Needed: the output shaft that drives a 26 kg cutting carriage along a fixed rack. Heights are from its lower end; the axis is vertical.

- Rack: module 1.5, 20°, tooth tips 10.2 mm from the axis, teeth up to height 6.2.
- Speed: 51 mm/s along the rack at 44 rpm.
- Force: 469 N rated, 630 N peak, plus tooth separation.
- Needle bearing without inner ring, for a 12 mm shaft, at heights 9.2 to 19.2.
- Ball bearing, bore 10 mm, at 39.2 to 44.2. The shaft enters both from below.
- Driven gear above it: bore 10 mm, 16 mm long, with a 3 mm keyway.
- It passes a 32 mm hole whose centre is 2 mm off the axis.
- Grit and scale reach the teeth. 150 a year.

51 mm/s at 44 rpm asks for a pitch radius of 11.1 mm; 15 teeth of module 1.5 give 11.25. Fifteen teeth would be undercut, so they are shifted by 0.3 module, which also puts the axis at 10.2 mm from the rack's tips. The tip diameter of 26.4 mm passes the hole.

Teeth and shaft are one piece. The face is 8 mm wide and covers the rack's 6.2 mm. At peak the teeth see about 630 / (6.2 x 1.5 x 0.29) = 234 MPa. The needles run directly on the 12 mm journal. Both need a hard skin, hence 16MnCr5, case-hardened, with the journals ground.

At 39.2 mm the shaft steps down to 10 mm; the shoulder stops under the ball bearing. The top end takes the gear, with a seat for a 3 x 12 mm key. It is left soft.

The 60.2 mm shaft is turned with tailstock support. Above the teeth it is thinner than their roots, so the hob runs out freely.

The part in build123d (millimetres):

```python
"""Drive pinion."""

from math import acos, cos, hypot, pi, radians, sin, tan
from build123d import *

PRESSURE_ANGLE, BACKLASH = 20, 0.08
RAIL_TOP = 86
RACK_MODULE = 1.5
RIB_H = 3.15
DECK_Z = 114
FLOOR_T = 6
PINION_TEETH, PINION_SHIFT, PINION_FACE, PINION_LOW = 15, 0.3, 8, RAIL_TOP + RIB_H + 0.15 - DECK_Z
GEAR_FACE = 8
HUB_H = 8
SLIDE_GAP = 0.5
SWIVEL_T = 9.5
SWIVEL_Z = FLOOR_T + SLIDE_GAP
SWIVEL_TOP = SWIVEL_Z + SWIVEL_T
GEAR_Z = SWIVEL_TOP + 3.5
PINION_STEP, PINION_L = GEAR_Z - 5 - PINION_LOW, GEAR_Z + HUB_H + GEAR_FACE - PINION_LOW
GEAR_KEY = (3, 3.2, 6.4)
GEAR_KEY_L, GEAR_KEY_Z = 12, PINION_L - (HUB_H + GEAR_FACE) / 2
PINION_SHAFT = [(0, PINION_FACE), (6.8, PINION_FACE), (5.99, PINION_FACE + 0.8), (5.99, PINION_STEP, 0.3), (5, PINION_STEP), (5, PINION_L, 0.5), (0, PINION_L)]
CUT = Mode.SUBTRACT


def extruded(axis, sketch, span, mode=Mode.ADD):
    """The sketch, drawn in the other two coordinates, from span[0] to span[1] along the axis."""
    plane = {"X": Plane.YZ.offset(span[0]), "Y": Plane.XZ.offset(-span[1]), "Z": Plane.XY.offset(span[0])}[axis]
    extrude(plane * sketch, span[1] - span[0], dir=plane.z_dir, mode=mode)


def outline(points, radius=0):
    turn = sum(a[0] * b[1] - a[1] * b[0] for a, b in zip(points, [*points[1:], points[0]]))
    with BuildSketch(mode=Mode.PRIVATE) as s:
        Polygon(*(points if turn > 0 else points[::-1]), align=None)
        if radius:
            fillet(s.vertices(), radius)
    return s.sketch


def chamfered(profile):
    """The corners (r, z) of a turned profile; a third number chamfers that corner."""
    points = []
    for before, p, after in zip([profile[-1], *profile], profile, [*profile[1:], profile[0]]):
        for q in (before, after) if len(p) > 2 else (None,):
            step = p[2] / hypot(q[0] - p[0], q[1] - p[1]) if q else 0
            points.append((p[0] + (q[0] - p[0]) * step, p[1] + (q[1] - p[1]) * step) if q else p)
    return points


def turn(profile, place=Location(), mode=Mode.ADD):
    revolve(place * (Plane.XZ * outline(chamfered(profile))), Axis(place), mode=mode)


def key_body(key, length, z, mode=Mode.ADD):
    """A round-ended key on the +x side of a shaft, or its seat."""
    with BuildSketch(mode=Mode.PRIVATE) as s:
        with Locations((0, z)):
            SlotOverall(length, key[0], rotation=90)
    extruded("X", s.sketch, (key[1], key[1] + key[0]), mode)


def gear_outline(module, teeth, shift=0):
    """Involute teeth, the first on +x."""
    angle, pitch = radians(PRESSURE_ANGLE), module * teeth / 2
    base, tip, root = pitch * cos(angle), pitch + module * (1 + shift), pitch - module * (1.25 - shift)
    half = lambda r: (pi / 2 + 2 * shift * tan(angle) - BACKLASH / module) / teeth + tan(angle) - angle - tan(acos(base / r)) + acos(base / r)
    low = max(base, root + 0.3 * module)
    flank = [(root, half(low) + 0.15 * module / root), *((r, half(r)) for r in (low, (low + tip) / 2, tip))]
    at = lambda k, side: [(r * cos(2 * pi * k / teeth + side * a), r * sin(2 * pi * k / teeth + side * a)) for r, a in flank]
    with BuildSketch(mode=Mode.PRIVATE) as s:
        with BuildLine():
            for k in range(teeth):
                rising, falling = at(k, -1), at(k, 1)
                for side in (rising, falling):
                    Line(*side[:2])
                    ThreePointArc(*side[1:])
                Line(rising[-1], falling[-1])
                Line(falling[0], at(k + 1, -1)[0])
        make_face()
    return s.sketch


with BuildPart() as p:
    extruded("Z", gear_outline(RACK_MODULE, PINION_TEETH, PINION_SHIFT), (0, PINION_FACE))
    turn(PINION_SHAFT)
    key_body(GEAR_KEY, GEAR_KEY_L, GEAR_KEY_Z, CUT)

result = p.part
```
